The smallest lens group of a microscope objective sits at the rear end of a clamped column of cells. Its mount must centre it in the same wide bore as the others, and pass the column's force on. Datum: the mount's rear face, heights forward.

- Bore: 26.4 mm, with 0.005 mm of play.
- At 0 the mount stands on an adjustable ring, which touches it between 14 and 17.2 mm in diameter.
- At 8.5 a spacer with a 13 mm opening presses on it.
- Force: up to 440 N.
- The cemented doublet is 12 mm across. Its hollow rear face is polished to 10 mm and ends in a flat land at 0.93. Its front rim lies at 7.44.
- The beam leaves 8.4 mm wide.
- Range: 5 to 40 C. Number: 3,000 a year.

A 12 mm lens in a 26.4 mm bore leaves a wall of about 7 mm, and it stays solid. The spacer presses over a wide face while the ring supports only a narrow one, so the force has to move inward through the metal. On the ring's 78 mm², 440 N gives 5.6 MPa.

The doublet's flat land rests on a flat seat, 0.93 mm above the rear face. The seat's 10 mm opening matches the polished area and clears the 8.4 mm beam. The lens bore is 12.1 mm, for a 0.05 mm film of adhesive, and a cone at the front leads the lens in and feeds the adhesive.

The cell is turned from brass bar. Seat, lens bore and the 26.395 mm outside are finished in one chucking, so they share one axis. That alone does not centre the lens: the flat seat keeps it square, but the room for the adhesive lets it sit up to 0.05 mm off the axis. The doublet is therefore centred to the cell's outside on its dry seat, and only then is the adhesive fed in, so that the small lens shares the axis of the large ones. All but the fitted outside is blackened.

The model, in FreeCAD:

```python
"""Rear cell."""

from math import copysign, sqrt
import FreeCAD as App
import Part
from FreeCAD import Vector

PARFOCAL, WORKING_DISTANCE = 95, 20
SHOULDER_Z = 5
TIP_Z = SHOULDER_Z + PARFOCAL - WORKING_DISTANCE
EDGE = 0.2
TUBE_BORE = 26.4
RING_L = 9.5
CAP_LIP_Z = 74
FRONT_LENS_D, FRONT_POLISHED_D, FRONT_LENS_SUNK = 22, 20, 0.3
NOSE_CLEAR_D = 21.2
CELL_PLAY = 0.005  # on the diameter; each bore is air-gauged, and its cells are diamond-turned to suit it
CENTRING_PLAY, GLUE_GAP = 0.3, 0.1  # on the diameter
CELL_D, CENTRING_D = (TUBE_BORE - play for play in (CELL_PLAY, CENTRING_PLAY))
LENS_D = 23.6
CLEAR_D = 22.8
REAR_LENS_D = 12
WELL_W, WELL_DEPTH = 0.25, 0.5  # a cone leads each lens in, and leaves a well for the adhesive beside its rim
STACK = {"Nose": 1.4, "Shim": 0.5, "Singlet cell": 3.6, "Centring cell": 11, "First doublet cell": 8.5,
         "Second doublet cell": 7, "Spacer": 18, "Rear cell": 8.5, "Retaining ring": RING_L}  # lengths (the nose's flange only)
STACK_Z = {name: CAP_LIP_Z - sum(list(STACK.values())[:k + 1]) for k, name in enumerate(STACK)}
FACES = [(-38.3, 4.4), (-17, 1.2),  # front meniscus
         (255, 3.6), (-39.1, 0.3),  # singlet
         (72, 5), (-25.7, 1.6), (31.5, 4.5), (-64, 0.3),  # triplet
         (67, 1.5), (25.9, 4.7), (-119, 0.3),  # first doublet
         (22.1, 5.5), (-72, 1.7), (190, 21.3),  # second doublet
         (-38.9, 2), (-14.2, 3), (12.5, 0)]  # negative rear doublet
POLISHED_D = {0: FRONT_POLISHED_D, 13: 22, 16: 10}  # hollow faces that end in a flat land
FLUORIDE = "calcium fluoride crystal"
LENSES = {  # its front face, diameter, six-digit glass code or crystal, grams
    "Front lens": (0, FRONT_LENS_D, 651559, 4.6),
    "Singlet lens": (2, LENS_D, FLUORIDE, 3.6),
    "Triplet front lens": (4, LENS_D, 497816, 5.0),
    "Triplet middle lens": (5, LENS_D, 638424, 5.8),
    "Triplet rear lens": (6, LENS_D, FLUORIDE, 3.9),
    "First doublet front lens": (8, LENS_D, 638424, 3.3),
    "First doublet rear lens": (9, LENS_D, FLUORIDE, 4.2),
    "Second doublet front lens": (11, LENS_D, FLUORIDE, 4.7),
    "Second doublet rear lens": (12, LENS_D, 517642, 2.6),
    "Rear doublet front lens": (14, REAR_LENS_D, 847238, 0.6),
    "Rear doublet rear lens": (15, REAR_LENS_D, 618634, 1.7)}
CELLS = {  # outside diameter, clear diameter of its seat, its lenses from the seat forward
    "Nose": (CELL_D, NOSE_CLEAR_D, ["Front lens"]),
    "Singlet cell": (CELL_D, CLEAR_D, ["Singlet lens"]),
    "Centring cell": (CENTRING_D, CLEAR_D, ["Triplet rear lens", "Triplet middle lens", "Triplet front lens"]),
    "First doublet cell": (CELL_D, CLEAR_D, ["First doublet rear lens", "First doublet front lens"]),
    "Second doublet cell": (CELL_D, POLISHED_D[13], ["Second doublet rear lens", "Second doublet front lens"]),
    "Rear cell": (CELL_D, POLISHED_D[16], ["Rear doublet rear lens", "Rear doublet front lens"])}


def sag(face, d):
    """How far an optical face lies behind its vertex at diameter d."""
    radius, d = FACES[face][0], min(d, POLISHED_D.get(face, d))
    return radius - copysign(sqrt(radius ** 2 - d ** 2 / 4), radius)


def vertex_z(face):
    return TIP_Z - FRONT_LENS_SUNK + sag(0, FRONT_LENS_D) - sum(t for _, t in FACES[:face])


def lens_bore(cell, length):
    """The corners of a cell's bore from its mouth to the edge of its seat, as (diameter, height over its rear face)."""
    _, clear_d, lenses = CELLS[cell]
    (rear, d), front = LENSES[lenses[0]][:2], LENSES[lenses[-1]][0]
    seat = round(vertex_z(rear + 1) - sag(rear + 1, clear_d) - STACK_Z[cell], 2)
    well = round(min(length, vertex_z(front) - sag(front, d) - STACK_Z[cell]) - WELL_DEPTH, 1)
    bore = d + GLUE_GAP
    return [(bore + 2 * WELL_W, length), (bore, well), (bore, seat), (clear_d, seat)]


def section(*corners):
    """The half section of a turned piece, from corners given as (diameter, height)."""
    points = [Vector(d / 2, 0, z) for d, z in corners]
    return Part.Face(Part.makePolygon(points + points[:1]))


name = "Rear cell"

(d, clear_d, _), length = CELLS[name], STACK[name]
profile = section((clear_d, 0), (d - 2 * EDGE, 0), (d, EDGE), (d, length - EDGE), (d - 2 * EDGE, length),
                  *lens_bore(name, length))
cell = profile.revolve(Vector(0, 0, 0), Vector(0, 0, 1), 360)

result = cell
Part.show(result)
```
